A satellite receiver with a compass stands on a thin mast above one arm of a drone, away from the motor currents. This part fixes the mast to the arm.

- Arm: round aluminium tube, 35 mm outside, 1.5 mm wall. It must not be drilled here, because a cable runs inside.
- Mast: 6 mm rod, upright over the tube's axis, 175 mm from the drone's centre. Its lowest 8 mm carry an M6 × 1 thread, and its end stands 21 mm above the tube's axis.
- The hub's shell reaches out to 163 mm from the centre.
- Mast and receiver weigh about 40 g, centred some 75 mm above the tube's axis.
- The compass must keep its aim in vibration, yet be set by hand at assembly.
- The part can be slid on from the tube's end.
- 400 a year.

The tube may not be drilled and the mast has to be set upright, which calls for a split ring with one pinch screw. The ring turns only about the arm, so it can't set the compass's heading. For that the mast is screwed in fully, then turned back by less than a turn, which lifts it by less than 1 mm; threadlocker on its M6 thread must keep it there. At 400 a year it is milled from 6061-T6 plate, which needs no die. Its outline is the same through its thickness, so most of it is cut from one side.

The ring has a 35 mm bore and a 2 mm wall, thin enough to close as the screw draws it in. A 2.4 mm slit runs out between two ears of 3.3 mm, and an M3 screw crosses them 24 mm from the axis.

The part is 12 mm wide along the arm, from 169 to 181 mm, so it stays 6 mm clear of the shell. On top a boss 11 mm wide rises to 29 mm above the axis, just enough to take all 8 mm of the mast's thread. The mast's end stops 3.5 mm above the tube, so it cannot dent it.

The part in CadQuery (millimetres):

```python
"""Mast clamp. z along the arm, -x up; the origin lies on the tube's axis, 169 mm from the drone's centre."""

import cadquery as cq

SLIT = 2.4
TUBE_D = 35
MAST_D = 6
MAST_Z = (29, 62)
MAST_CLAMP_WIDE = 12
MAST_SCREW_Y = 24


def oblong(x0, x1, y0, y1, height):
    return (
        cq.Workplane("XY")
        .moveTo((x0 + x1) / 2, (y0 + y1) / 2)
        .rect(x1 - x0, y1 - y0)
        .extrude(height)
    )


def mast_clamp_blank():
    return (
        cq.Workplane("XY")
        .circle(TUBE_D / 2 + 2)
        .extrude(MAST_CLAMP_WIDE)
        .union(oblong(-MAST_Z[0], 0, -5.5, 5.5, MAST_CLAMP_WIDE))
        .union(oblong(-4.5, 4.5, 0, MAST_SCREW_Y + 4.5, MAST_CLAMP_WIDE))
        .edges("|Z")
        .filter(lambda e: e.Center().x < 10)
        .fillet(2.2)
    )


tube = cq.Workplane("XY").circle(TUBE_D / 2).extrude(MAST_CLAMP_WIDE)
slit = oblong(-SLIT / 2, SLIT / 2, 0, MAST_SCREW_Y + 5, MAST_CLAMP_WIDE)
screw = (
    cq.Workplane("YZ", origin=(0, MAST_SCREW_Y, MAST_CLAMP_WIDE / 2))
    .circle(1.7)
    .extrude(6, both=True)
)
mast = (
    cq.Workplane("YZ", origin=(0, 0, MAST_CLAMP_WIDE / 2))
    .circle(MAST_D / 2)
    .extrude(-MAST_Z[0])
)

result = mast_clamp_blank().cut(tube).cut(slit).cut(screw).cut(mast)
```
